This housing is the tilting hand of a robot's wrist. Datum: where tilt axis A5 (y) crosses tool axis A6 (x).

- A5 reducer's output: 136 mm across, face y 97, fourteen M8 on a 112 mm circle, two 8 mm dowels on 122. Its fixed case, 180 mm across, ends at y 92.
- A6 reducer: face x 172, pilot 100, twelve M6 on 158.
- Gear housing, which also carries the hand's second bearing: face y −56, pilot 48 at x 128, four M6 at x 109 and 138, z ±29.
- A bevel pair for A6 runs in grease inside, around x 128.

The hand tilts ±125° and must stop just beyond. The wrist's neck lies behind A5; its half height is 47 mm at 95 mm from the axis, more further back. Peak torque is 2,600 N m about A5 and 1,300 about A6. The hand hangs 1.8 m from the elbow, so weight counts. 200 a year, in rain and dust.

Weight at the arm's end decides for aluminium; A356 casts tight enough to hold grease. Hollow room, slopes and side cheek would need loose pieces in a pattern, so the sand mould is printed.

A cheek on the A5 side and a bridge ahead of the axis form an L, and the neck swings through the open corner. The bridge starts 95 mm from A5 and widens with two slopes. At ±125° its inner edge clears the neck by 3.3 mm; about two degrees later it touches and stops the hand. There is no buffer, which is the price of a short hand.

The cheek is 31 mm thick. Peak torque puts 2,600 / 0.056 / 14 = 3.3 kN on each M8, carried by friction and two dowels. Counterbores 10.6 mm deep leave 20 mm under the heads, and their 17 mm width takes hard washers that spare the aluminium.

Two threaded holes push the housing off its reducer. Seats are milled and bored from three sides.

CAD program (FreeCAD, mm):

```python
"""Swivel housing."""

import math
import FreeCAD as App
import Part
from FreeCAD import Vector

X, Y, Z = Vector(1, 0, 0), Vector(0, 1, 0), Vector(0, 0, 1)
PITCH = {3: 0.5, 4: 0.7, 5: 0.8, 6: 1, 8: 1.25, 10: 1.5, 12: 1.75, 16: 2, 20: 2.5, 24: 3}
CLEAR = {3: 3.4, 4: 4.5, 5: 5.5, 6: 6.6, 8: 9, 10: 11, 12: 13.5, 16: 17.5, 20: 22, 24: 25}
STOCK = 3
LEAD = 0.8  # lead-in chamfer of seats
DOWEL = 8  # diameter
PLUG = 16  # DIN 906: thread
GAUGE_PIN = 5


def spaced(count, first=0.0):
    return tuple(first + 360 * k / count for k in range(count))


def polar(r, angle):
    return r * math.cos(math.radians(angle)), r * math.sin(math.radians(angle))


def across(way):
    """The two axes that lie in a face which looks along way."""
    return (Y, Z) if abs(way.x) > 0.9 else (X, Z) if abs(way.y) > 0.9 else (X, Y)


def spots(centre, way, pairs):
    u, v = across(way)
    return [centre + u * a + v * b for a, b in pairs]


def around(centre, way, r, angles):
    return spots(centre, way, [polar(r, a) for a in angles])


HAND_LENGTH = 215
A6_ANGLES = tuple(a for a in spaced(16, 11.25) if not 135 < a < 225)
R5_CARRIER, R5_CARRIER_RING, R5_CARRIER_PINS = 136, (56, spaced(14)), (90, -90)
R6_BODY, R6_FLANGE, R6_BACK, R6_LENGTH, R6_CASE_RING = 100, 176, 29, 40, (79, A6_ANGLES)
A5_PIN_R = 61  # the dowels of this carrier stand clear of the counterbores
A5_FACE = 97
BRIDGE_X, CHEEK_R, CHEEK_Y = 95, 92, (94, 128)
SPUR_Y = -56
SPUR_MODULE = 2
SPUR_TEETH = 32
SPUR_STEP = SPUR_MODULE * SPUR_TEETH
CROSS_X = (0, 2 * SPUR_STEP)
CARRIER_SINK = (17, 10.6)
SWIVEL_PLUG = Vector(134, 40, -84)  # beside the neck's way
FLANGE_T = 14
A6_FACE = HAND_LENGTH - FLANGE_T
A6_SEAT = A6_FACE - R6_BACK
A6_GAUGE = Vector(A6_SEAT - 7, R6_FLANGE / 2 + 9, 0)
BRIDGE_ROWS = [(BRIDGE_X, -80, 108, -48, 48, 16), (122, -85, 107, -74, 74, 46), (149, -88, 99, -86, 86, 74), (A6_SEAT + STOCK, -88, 88, -88, 88, 85)]
BRIDGE_ROOM = [(103, -28, 92, -42, 42, 10), (128, -28, 92, -66, 66, 22), (153, -28, 66, -62, 62, 30)]
CHEEK_OUTLINE = [(-CHEEK_R, 118, 88), (-CHEEK_R, -118, 88), (135, -56, 25), (135, 56, 25)]
SPUR_SCREWS = [(x, s * 29) for x in (109, 138) for s in (1, -1)]
SPUR_PILOT = 48


def outline(points):
    """A closed outline through (corner point, corner radius)."""
    ends = []
    for k, (here, r) in enumerate(points):
        back = (points[k - 1][0] - here).normalize()
        on = (points[(k + 1) % len(points)][0] - here).normalize()
        half = back.getAngle(on) / 2
        middle = here + (back + on).normalize() * (r / math.sin(half) - r)
        ends.append((here + back * (r / math.tan(half)), middle, here + on * (r / math.tan(half))))
    edges = []
    for (start, middle, end), following in zip(ends, ends[1:] + ends[:1]):
        edges.append(Part.Arc(start, middle, end).toShape())
        edges.append(Part.LineSegment(end, following[0]).toShape())
    return Part.Wire(edges)


def turned(profile, at, way):
    """A section of (radius, height), revolved."""
    u = across(way)[0]
    points = [at + u * r + way * h for r, h in profile]
    face = Part.Face(Part.makePolygon(points + points[:1]))
    return face.revolve(at, way, 360)


def boss(at, way, d, depth):
    return turned([(0, 0), (d / 2, 0), (d / 2 + depth * 0.15, -depth), (0, -depth)], at, way)


def rounded_beam(rows):
    """A smooth body along x through rounded rectangles: x, y from, y to, z from, z to, radius."""
    wires = []
    for x, y0, y1, z0, z1, r in rows:
        wires.append(outline([(Vector(x, y, z), r) for y, z in ((y1, z1), (y0, z1), (y0, z0), (y1, z0))]))
    return Part.makeLoft(wires, True, False, False, 8)


def drilled(points, way, d, depth, through=True, sink=None, pitch=0):
    """What drills, reamers and taps take away."""
    r, end = d / 2, depth + 0.5 * through
    if sink:
        section = [(0, 0.5), (sink[0] / 2, 0.5), (sink[0] / 2, -sink[1]), (r, -sink[1])]
    else:
        section = [(0, 0.5), (r, 0.5)]
    section.append((r, -end))
    if pitch and not through:
        r, end = (d - pitch) / 2, end + 2 * pitch
        section += [(r, -depth), (r, -end)]
    section.append((0, -end - (0 if through else 0.6 * r)))
    return [turned(section, p, way) for p in points]


def tapped(points, way, m, depth, through=False):
    return drilled(points, way, m, depth, through, pitch=PITCH[m])


def gauge_hole(at, way, depth=10):
    return drilled([at], way, GAUGE_PIN, depth, False)


def milled(at, way, d, height, fit=0):
    """What the cutter takes away at a round seat."""
    r = d / 2
    wall = [(r, fit - LEAD), (r + LEAD, fit), (r + LEAD, height + 0.5)] if fit else [(r, height)]
    return turned([(0, 0), (r, 0)] + wall + [(0, wall[-1][1])], at, way)


def swivel_casting():
    bridge = rounded_beam(BRIDGE_ROWS)
    bridge = bridge.cut(Part.makeBox(100, 50, 200, Vector(90, SPUR_Y - STOCK - 50, -100)))

    cheek = Part.Face(outline([(Vector(x, CHEEK_Y[0], z), r) for x, z, r in CHEEK_OUTLINE]))
    cheek = cheek.extrude(Y * (CHEEK_Y[1] - CHEEK_Y[0]))
    rim = [e for e in cheek.Edges if abs(e.CenterOfMass.y - CHEEK_Y[1]) < 0.01]
    cheek = cheek.makeFillet(16, rim)

    swivel = bridge.fuse(cheek).removeSplitter()
    swivel = swivel.fuse([boss(SWIVEL_PLUG, -Z, 26, 18), boss(A6_GAUGE, Y, 11, 12)]).removeSplitter()
    for room in (
        rounded_beam(BRIDGE_ROOM),
        Part.makeCylinder((SPUR_PILOT - 8) / 2, 5 - SPUR_Y, Vector(CROSS_X[1], SPUR_Y - 5, 0), Y),
        Part.makeCylinder(SPUR_PILOT / 2, HAND_LENGTH - CROSS_X[1], X * CROSS_X[1], X),
        boss(Y * (A5_FACE + 6), Y, 80, 12),
    ):
        swivel = swivel.cut(room)
    return swivel.removeSplitter()


blank = swivel_casting()
seats = [
    # side face
    Part.makeBox(100, 11, 170, Vector(135 - 50, SPUR_Y - 11, -85)),
    # spur pilot
    milled(Vector(CROSS_X[1], SPUR_Y + 36, 0), -Y, SPUR_PILOT, 36, 36),
    # carrier face
    milled(Y * A5_FACE, -Y, R5_CARRIER, A5_FACE - CHEEK_Y[0] + 1, A5_FACE - CHEEK_Y[0]),
    # A6 face
    milled(X * A6_SEAT, X, R6_FLANGE + 24, STOCK + 1),
    # A6 pilot
    milled(X * (A6_FACE - R6_LENGTH - 1), X, R6_BODY, 12, 12),
]
holes = [
    # A5 carrier screws
    *drilled(around(Y * CHEEK_Y[1], Y, *R5_CARRIER_RING), Y, CLEAR[8], CHEEK_Y[1] - A5_FACE, sink=CARRIER_SINK),
    # spur housing screws
    *tapped(spots(Y * SPUR_Y, Y, SPUR_SCREWS), -Y, 6, 15),
    # A6 case screws
    *tapped(around(X * A6_SEAT, X, *R6_CASE_RING), X, 6, 13),
    # jacking screws
    *tapped(around(Y * CHEEK_Y[1], Y, 30, (0, 180)), Y, 8, CHEEK_Y[1] - A5_FACE - 6, True),
    # dowels
    *drilled(around(Y * CHEEK_Y[1], Y, A5_PIN_R, R5_CARRIER_PINS), Y, DOWEL, CHEEK_Y[1] - A5_FACE),
    *gauge_hole(Vector(0, A5_FACE + 8, CHEEK_R + 2), Z),  # for a gauge that pins the hand to the fixed side of A5, at A5 = 90 only
    *gauge_hole(A6_GAUGE, Y),
    # oil plug
    *tapped([SWIVEL_PLUG], -Z, PLUG, 22, True),
]

piece = blank.cut(seats).removeSplitter()
piece = piece.cut(holes).removeSplitter()

result = piece
Part.show(result)
```
